Two gripper jaws run side by side on crossed rollers, and this part is the fixed inner track for both. It hangs from the guide base. Zero is the height of the inner rollers' centres, on the tool axis; X is the travel.

- Rollers 4 mm in diameter at Y ±5.3, centres reaching X ±11.3
- Outer rollers of the same size at Y ±9.8, Z 7, between the jaws and the base
- Base's underside at Z 9, with clearance holes for M3 at X ±10
- Pinion 7.3 mm across on the axis, from Z 2.3 up
- Rack tips at Y ±2.65, from Z 2 to 8.6
- Jaws' undersides at Z 2, their webs outside Y ±7.3
- End plates at X ±13.98
- A cover screws against the underside at Z -4.5, M2 at X ±6

The rollers need 0.005 mm of preload, though the races around them stack up to 0.02 mm. An end roller presses with up to 680 N; when its cage has crept and it rides off the jaw's race, the next one bears twice that, 1,360 N. The grinder takes straight wheels only. 400 a year.

Roller contact calls for hard races, so the rail is bearing steel 100Cr6: milled, induction-hardened at the races, and ground.

The section is a tee. Each race is a square step, a level tread at Y 3.3 to 6.9 with an upright flank beside it, so a straight wheel reaches both. The tread is 2.5 mm thick under a roller that stands 2 mm out from the flank.

Two posts rise to the base. They are 4.7 mm wide, which leaves 0.3 mm to the rack tips, and they start 4.5 mm from the middle, 0.85 mm clear of the pinion. Each takes an M3 screw.

The posts also solve the preload. Tolerances that stack to 0.02 mm can't give 0.005 mm, so the posts' tops are ground last, to suit the measured jaws, base and rollers. Taking metal off there lifts both treads together. That loads the upright rollers too: the level ones push each jaw up at Y 5.3 and down at Y 9.8, 4.5 mm apart, and only the upright ones, 7 mm apart in height, can keep it from tipping, with 4.5 / 7 = 0.64 of that force. Play at the flanks is taken up as the jaw tips, and the grinding allows for it. The rail then belongs to its set. Its length of 27.4 mm leaves the end plates clear.

CAD program (FreeCAD, mm):

```python
"""Centre rail. A tee with both inner races. It hangs from the base by two posts, whose tops are ground last, to suit its own base, jaws and rollers:
that gives all four rows their preload within 0.002, and the set stays together."""

import math
import FreeCAD as App
import Part
from FreeCAD import Vector

WELL_W = 28
ROLLER_D = 4
INNER_ROW_Y = 5.3
OUTER_ROW_Z = 7
PRELOAD = 0.005  # the rail's treads press so far into the rollers; all races are ground to IT6
RACE_GAP = 0.4
RACE_ROOT_R = 0.3
RAIL_BOTTOM, POST_W, POST_FROM, POST_BLEND, RAIL_SCREW_X = -4.5, 4.7, 4.5, 0.5, 10
RUN = 0.3
COVER_SCREW_X = 6
PITCH = {2: 0.4, 2.5: 0.45, 3: 0.5, 6: 1}
ROLLER_R = ROLLER_D / 2
RAIL_FLANK, RAIL_TREAD = INNER_ROW_Y - ROLLER_R, PRELOAD - ROLLER_R  # each race has an upright flank and a level tread
INNER_FLANK, INNER_TREAD = INNER_ROW_Y + ROLLER_R, ROLLER_R
BASE_TREAD = OUTER_ROW_Z + ROLLER_R
RAIL_EDGE, RAIL_TOP = INNER_FLANK - RACE_GAP, INNER_TREAD - RACE_GAP
RAIL_L = WELL_W - 2 * RUN
COVER_HOLE = (3.2, 3.9)
RAIL_HOLE = (4.5, 5.5)
RAIL_SCREWS = [(-RAIL_SCREW_X, 0), (RAIL_SCREW_X, 0)]
COVER_SCREWS = [(-COVER_SCREW_X, 0), (COVER_SCREW_X, 0)]
RAIL_SECTION = [(RAIL_EDGE, RAIL_BOTTOM), (RAIL_EDGE, RAIL_TREAD), (RAIL_FLANK, RAIL_TREAD), (RAIL_FLANK, RAIL_TOP), (POST_W / 2, RAIL_TOP),
                (POST_W / 2, BASE_TREAD)]


def turned(*points):
    """A solid of revolution about z, from (radius, z) corners."""
    corners = [Vector(r, 0, z) for r, z in points]
    face = Part.Face(Part.makePolygon(corners + corners[:1]))
    return face.revolve(Vector(0, 0, 0), Vector(0, 0, 1), 360)


def blind_hole(d, drill, depth, drill_depth):
    """Tapped or reamed to depth, with the rest of the drilled hole and its point below."""
    point = drill / 2 / math.tan(math.radians(59))
    return turned((0, 0), (0, -drill_depth - point), (drill / 2, -drill_depth), (drill / 2, -depth), (d / 2, -depth), (d / 2, 0))


def tapped_hole(d, depths):
    return blind_hole(d, d - PITCH[d], *depths)


def long_edges(shape, y, z):
    """The edges along the rail at (y, z) and (-y, z)."""
    middles = [Vector(0, y, z), Vector(0, -y, z)]
    return [e for e in shape.Edges if any(e.CenterOfMass.distanceToPoint(m) < 1e-3 for m in middles)]


section = [Vector(-RAIL_L / 2, y, z) for y, z in RAIL_SECTION]
section += [Vector(-RAIL_L / 2, -y, z) for y, z in reversed(RAIL_SECTION)]
rail = Part.Face(Part.makePolygon(section + section[:1])).extrude(Vector(RAIL_L, 0, 0))
rail = rail.makeFillet(RACE_ROOT_R, long_edges(rail, RAIL_FLANK, RAIL_TREAD))
rail = rail.makeFillet(POST_BLEND, long_edges(rail, POST_W / 2, RAIL_TOP))

# the pinion stands between the posts
gap = Part.makeBox(2 * POST_FROM, 2 * RAIL_EDGE, BASE_TREAD, Vector(-POST_FROM, -RAIL_EDGE, RAIL_TOP))
gap = gap.makeFillet(POST_BLEND, [e for e in gap.Edges if e.BoundBox.YLength > RAIL_EDGE])
rail = rail.cut(gap).removeSplitter()

for x, y in RAIL_SCREWS:
    rail = rail.cut(tapped_hole(3, RAIL_HOLE).translated(Vector(x, y, BASE_TREAD)))
for x, y in COVER_SCREWS:
    upward = App.Placement(Vector(x, y, RAIL_BOTTOM), App.Rotation(Vector(1, 0, 0), 180))
    rail = rail.cut(tapped_hole(2, COVER_HOLE).transformed(upward.toMatrix()))

result = rail.removeSplitter()
Part.show(result)
```
